Three pin ends on the robot's push rod need a cap that keeps the joint from sliding off. One cap should suit all three.

Case one: a Ø16 pin in a rod end's ball. The ball's flat face is Ø19.4, and the pin stops 0.2 short of it. The rod end's body tilts round the ball, so the cap mustn't rub on it.

Case two, twice: a Ø15 pin in a steel eye 40 wide. The hole's edge is chamfered to Ø16, and the pin again stops 0.2 short.

Every pin has an M6 thread in its end, for a button-head screw with a Ø10.5 head. Side load is small: 3.3 kN in the rod at 1.5° of skew gives under 100 N. Booth air with paint mist. 180 a year.

A thick washer with a raised land covers all three cases. I turn it from 6061-T6 bar and part it off. The side load is under 100 N, so steel isn't needed, and aluminium won't rust in the booth.

The land is Ø20 and 0.5 high. On the rod end it covers the ball's Ø19.4 face, and the step keeps the rest of the cap off the body as that tilts. On the eye it bears on the ring between Ø16 and Ø20. Because each pin stops 0.2 short, the cap always rests on the ball or the eye and never on the pin.

The cap is Ø26 and 4 thick, with a Ø6.6 hole for the screw, whose head has a flat seat all round.

The part in build123d (millimetres):

```python
"""Pin cap."""

from functools import cache
from build123d import *

CLEAR = {3: 3.4, 4: 4.5, 5: 5.5, 6: 6.6, 8: 9, 10: 11}
LEAD = 0.5  # lead-in chamfer
PIN_CAP_D = 26
PIN_CAP_T = 4


def profile(start, outside, inside=(), lead=LEAD):
    """Half section of a turned piece about z. Outside and inside are steps (diameter, up to z); sharp edges get a lead-in."""
    def side(steps):
        return [p for (d, to), z in zip(steps, [start] + [s[1] for s in steps]) for p in (Vector(d / 2, 0, z), Vector(d / 2, 0, to))]
    points, broken = side(outside) + side(list(inside) or [(0, outside[-1][1])])[::-1], []
    for a, b, c in zip(points[-1:] + points, points, points[1:] + points[:1]):
        if lead and b.X > 0 and (b - a).cross(c - b).Y < 0 and min((b - a).length, (c - b).length) >= 2.8 * lead:
            broken += [b + (a - b).normalized() * lead, b + (c - b).normalized() * lead]
        else:
            broken.append(b)
    return Face(Wire.make_polygon(broken))


@cache
def make_pin_cap():
    with BuildPart() as cap:
        revolve(profile(0, [(20, 0.5), (PIN_CAP_D, PIN_CAP_T)], [(CLEAR[6], PIN_CAP_T)]), Axis.Z)
    return cap.part


result = make_pin_cap()
```
